Design the link between a hand lever and a pump plunger in a food dispenser. 3,000 a year are needed.

Heights are from the top of a steel boss on the plunger, offsets from the pump's axis.
1. Bottom: a 5.1 mm socket in the boss, 4 mm deep and 7.5 mm off the axis. The joint is permanent.
2. On the axis, a plastic catch 5.9 mm across stands 3 mm up from the boss. Don't touch it.
3. Top: a loose steel collar with a 5.1 mm hole, fixed on the axis with its upper face at 134.7 mm. The lever presses on that face.
4. The lever is 5 mm thick, with an oval eye 9 × 5.4 mm that steadies the link. It tilts up to 11.3°, and its top then stands 6.7 mm above the collar. The link must not drop out of the eye.
5. Force: 105 N down.
6. It stands in batter.

The foot has to stand aside from the catch, while the lever's push belongs on the axis. So the rod is 5 mm 304 bar with an offset bent into it.

It rises straight from the socket, with 2 mm between it and the catch. From 18 mm above the boss it leans back at 25° until it reaches the axis, then runs straight up. Both bends have an 8 mm radius, with about 14 mm of straight between them for the bender to grip.

The offset costs some bending: 105 N × 7.5 mm on a 5 mm bar is 64 MPa, well within 304.

Above the collar's face the rod goes on for 9 mm. At full tilt the lever takes up 6.7 mm of that, so 2.3 mm still stands out of the eye. Both ends have a 0.5 mm chamfer to enter socket, collar and eye. Socket and collar are welded.

The part in OpenSCAD (millimetres):

```openscad
// Rod.

$fn = 96;

CAN_D = 115;
BORE = 66;
RIM_Z = 224;
RIM_D = 7;
CAN_WALL = 1;
CAN_R = CAN_D / 2;
RIM_R = CAN_R - CAN_WALL + RIM_D / 2;
PIVOT_X = -84;
PIVOT_Z = 224.5;
PIN_D = 3;
PORTION = 58000;  // mm3 swept in a full stroke: 50 ml, 4 for the rubber's give and 4 to calibrate with
ROD_D = 5;
ROD_BEND = 8;
ROD_OFFSET = 7.5;
ROD_KNEE = 22;
ROD_ANGLE = 25;
TIP_L = 9;
COLLAR_D = 12;
EDGE_BREAK = 0.5;
BOSS_L = 10;
SOCKET = 4;
LIP_Z = 64;
HUB_H = 33;
STROKE = PORTION / (PI * pow(BORE, 2) / 4);
COLLAR_EDGE = COLLAR_D / 2 - EDGE_BREAK;
RIM_RUN = RIM_R - PIVOT_X;
RIM_DROP = PIVOT_Z - RIM_Z + RIM_D / 2;
LOW = atan2(RIM_DROP, RIM_RUN) - asin((RIM_D - PIN_D) / 2 / norm([RIM_RUN, RIM_DROP]));
COLLAR_Z = PIVOT_Z + PIN_D / 2 - (COLLAR_EDGE - PIVOT_X) * tan(LOW) + STROKE;
ROD_Z = LIP_Z + HUB_H + BOSS_L - SOCKET;
eps = 0.01;

// Middle of the bar; z = 0 is its foot on the socket's floor, 4 mm below the top of the boss.
// The foot stands aside in its socket, clear of the plastic catch; the top runs through the collar into the lever's eye.
corners = [
    [-ROD_OFFSET, 0, 0],
    [-ROD_OFFSET, 0, ROD_KNEE],
    [0, 0, ROD_KNEE + ROD_OFFSET / tan(ROD_ANGLE)],
    [0, 0, COLLAR_Z + TIP_L - ROD_Z]
];
bend_l = ROD_BEND * tan(ROD_ANGLE / 2);  // from a corner to where its bend starts

// Straight end of the bar, its chamfered tip at z = 0
module bar_end(l) {
    r = ROD_D / 2;
    rotate_extrude()
        polygon([[0, 0], [r - EDGE_BREAK, 0], [r, EDGE_BREAK], [r, l], [0, l]]);
}

// Bend in the XZ plane about the origin, from angle a, counted from +x towards +z
module bend(a) {
    rotate([90, 0, 0])
        rotate(a)
            rotate_extrude(angle = ROD_ANGLE)
                translate([ROD_BEND, 0])
                    circle(d = ROD_D);
}

module rod() {
    // foot
    translate(corners[0])
        bar_end(norm(corners[1] - corners[0]) - bend_l + eps);

    translate(corners[1] + [ROD_BEND, 0, -bend_l])
        bend(180 - ROD_ANGLE);

    // slanted middle
    translate(corners[1])
        rotate([0, ROD_ANGLE, 0])
            translate([0, 0, bend_l - eps])
                cylinder(h = norm(corners[2] - corners[1]) - 2 * bend_l + 2 * eps, d = ROD_D);

    translate(corners[2] + [-ROD_BEND, 0, bend_l])
        bend(-ROD_ANGLE);

    // top
    translate(corners[3])
        mirror([0, 0, 1])
            bar_end(norm(corners[3] - corners[2]) - bend_l + eps);
}

rod();
```
